- One of two uprights of a sensor mast at the back of a mobile robot.
- Heights from its foot, which stands on a 30 mm wide rail; an M8 screw comes up through the rail on the post's centre line and enters 14.5 mm.
- Four 30 × 30 mm cross bars join the two uprights, centred at 225, 392, 614 and 807 mm. Each bar has an M8 thread in its end, 20 mm deep.
- The top bar's upper face carries a camera and must lie level with the post's top.
- A slanting brace is bolted on with M6 at 301 mm, on the outer face, and a corner bracket to the rail with M6 at 21 mm, on the front face.
- Devices on the pair: 1.5 kg at 392 mm, 1.6 kg at 614 mm, 1.1 kg near the top. The bar at 225 mm also holds the rear edge of a shelf, 12 kg with its power station; two short posts hold the front edge. Allow 1 g fore and aft.
- Nothing may stick out sideways at the cross bars.
- Sensors get moved by users. Yearly need: 80.

Above the brace, the devices at 1 g bend the pair with about 12 N m, so 6 N m for each post. Below it, the shelf at 1 g adds less than 4 N m for each, even if the short posts take none of its push. Strength is therefore easy, and the choice falls on what lets users move sensors: slotted 30 × 30 mm profile in aluminium 6063-T6, the same width as rail and cross bars.

It is sawn to 822 mm, half a bar above the highest cross bar's centre, which makes the tops level.

The foot is tapped M8, 20 mm deep, straight into the profile's 6.8 mm core hole, which is already the tapping size. At each cross bar a screw passes through the post into the bar's end. Its head sits in a 15 mm counterbore, 9.5 mm deep, just below the slot's floor, so it bears on the core and nothing sticks out.

Brace and corner bracket need no holes, because their M6 nuts slide in the slots. The post is anodised.

The part in build123d (millimetres):

```python
"""Mast post."""

import math
from collections import namedtuple
from functools import cache
from build123d import *

PITCH = {2: 0.4, 2.5: 0.45, 3: 0.5, 4: 0.7, 5: 0.8, 6: 1, 8: 1.25, 10: 1.5, 12: 1.75}
TAP_DRILL = {2: 1.6, 2.5: 2.05, 3: 2.5, 4: 3.3, 5: 4.2, 6: 5, 8: 6.8, 10: 8.5}
CLEAR = {2: 2.4, 2.5: 2.9, 3: 3.4, 4: 4.5, 5: 5.5, 6: 6.6, 8: 9, 10: 11}
HULL_REAR = -375
HULL_Y = 210
HULL_TOP = 453
DECK_T = 5
DECK_Z = HULL_TOP + DECK_T
PROFILE, SLOT, LIP, SLOT_ROOM, SLOT_DEPTH, CORE_D = 30, 8.2, 2.2, 16.5, 9, 6.8
RAIL_Y = HULL_Y - PROFILE / 2
RAIL_TOP = DECK_Z + PROFILE
RACK_RAIL_L, MAST_L, SHORT_POST_L = 300, 822, 240
MAST_X, SHORT_POST_X = HULL_REAR + PROFILE / 2, HULL_REAR + RACK_RAIL_L - PROFILE / 2
MAST_TOP, SHELF_Z = RAIL_TOP + MAST_L, RAIL_TOP + SHORT_POST_L
CROSS_L, CROSS_HOLE_Y = 2 * RAIL_Y - PROFILE, 50
CROSS_Z = {"shelf": SHELF_Z - PROFILE / 2, "pendant": 880, "monitor": 1102, "top": MAST_TOP - PROFILE / 2}
RACK_SCREWS_X = (-290, -205)
ARM_SCREWS_X = (78, 204, 330)
ARM_PLATE_REAR = 48
Drilling = namedtuple("Drilling", "at along d depth tap tap_depth sink ream flat fine", defaults=(0, 0, 0, False, False, 0))
UP, DOWN = (0, 0, 1), (0, 0, -1)


def plain(at, along, d, through, sink=0):
    return Drilling(tuple(at), tuple(along), d, through + 0.5, sink=sink)


def tapped(at, along, m, deep=0, through=0):
    thread = deep or through + 0.3
    return Drilling(tuple(at), tuple(along), TAP_DRILL[m], thread + (2.5 * PITCH[m] if deep else 0.2), m, thread)


def counterbored(at, along, d, deep):
    return Drilling(tuple(at), tuple(along), d, deep, flat=True)


def chamfered(points):
    """Corners (a, b) or (a, b, chamfer) of a closed outline, as plain points."""
    out = []
    for before, here, after in zip([points[-1], *points], points, [*points[1:], points[0]]):
        if len(here) == 2:
            out.append(tuple(here))
            continue
        for other in (before, after):
            share = here[2] / math.dist(here[:2], other[:2])
            out.append((here[0] + (other[0] - here[0]) * share, here[1] + (other[1] - here[1]) * share))
    return out


def outline(points, plane=Plane.XY, radius=0):
    """A polygon's sketch, its corners chamfered one by one or all rounded."""
    with BuildSketch(plane) as sketch:
        with BuildLine():
            Polyline(*chamfered(points), close=True)
        make_face()
        if radius:
            fillet(sketch.vertices(), radius)
    face = sketch.sketch.face()
    return face if face.normal_at().dot(plane.z_dir) > 0 else -face


def drill_shape(hole):
    r, cone = hole.d / 2, 0 if hole.flat else 0.3 * hole.d
    mouth = hole.sink / 2 + 0.2 if hole.sink else max(hole.tap, hole.d) / 2
    steps = [(r, hole.sink / 2 - r)] if hole.sink else [(mouth, hole.tap_depth), (r, hole.tap_depth)] if hole.tap else []
    points = [(0, -0.2), (mouth, -0.2), *steps, (r, hole.depth), (0, hole.depth + cone)]
    return Plane(hole.at, z_dir=hole.along).location * Rot(0, 0, 37) * Solid.revolve(Face(Wire.make_polygon([(a, 0, b) for a, b in points])), 360, Axis.Z)


def drill(holes):
    """Drills, counterbores and taps the piece that is being built."""
    for kind in ([h for h in holes if h.flat], [h for h in holes if not h.flat]):
        if kind:
            add([drill_shape(h) for h in kind], mode=Mode.SUBTRACT)


def profile_outline():
    half, floor = PROFILE / 2, PROFILE / 2 - SLOT_DEPTH
    side = [(floor, 4.45), (floor + 3.8, SLOT_ROOM / 2), (half - LIP, SLOT_ROOM / 2), (half - LIP, SLOT / 2), (half, SLOT / 2), (half, half - 1.2)]
    quarter = [(x, -y) for x, y in side[::-1]] + side
    return [(x * c - y * s, x * s + y * c) for c, s in ((1, 0), (0, 1), (-1, 0), (0, -1)) for x, y in quarter]


def build_profile(length, holes, overrun=0):
    with BuildPart() as bar:
        with BuildSketch(Plane.XY.offset(-overrun)):
            add(outline(profile_outline()))
            Circle(CORE_D / 2, mode=Mode.SUBTRACT)
        extrude(amount=length + 2 * overrun)
        drill(holes)
    return bar.part


def across(z, m=6):
    return plain((PROFILE / 2, 0, z), (-1, 0, 0), CLEAR[m], PROFILE)


def core_screw_seat(z, side=1):
    """The seat of a button screw that goes through into another profile's core."""
    at, way = (side * PROFILE / 2, 0, z), (-side, 0, 0)
    return [counterbored(at, way, 15, SLOT_DEPTH + 0.5), plain(at, way, CLEAR[8], PROFILE)]


def core_tap(z, way):
    return tapped((0, 0, z), way, 8, 20)


def profile_holes(name):
    return {
        "Arm rail": [across(x - ARM_PLATE_REAR) for x in ARM_SCREWS_X],
        "Rack rail": [across(x - HULL_REAR) for x in RACK_SCREWS_X] + core_screw_seat(MAST_X - HULL_REAR, -1) + core_screw_seat(SHORT_POST_X - HULL_REAR, -1),
        "Mast post": [core_tap(0, UP), *(hole for z in CROSS_Z.values() for hole in core_screw_seat(z - RAIL_TOP))],
        "Short post": [core_tap(0, UP), core_tap(SHORT_POST_L, DOWN)],
        "Cross bar": [core_tap(0, UP), core_tap(CROSS_L, DOWN), across(CROSS_L / 2 - CROSS_HOLE_Y), across(CROSS_L / 2 + CROSS_HOLE_Y)],
    }[name]


@cache
def make_mast_post():
    return build_profile(MAST_L, profile_holes("Mast post"))


result = make_mast_post()
```
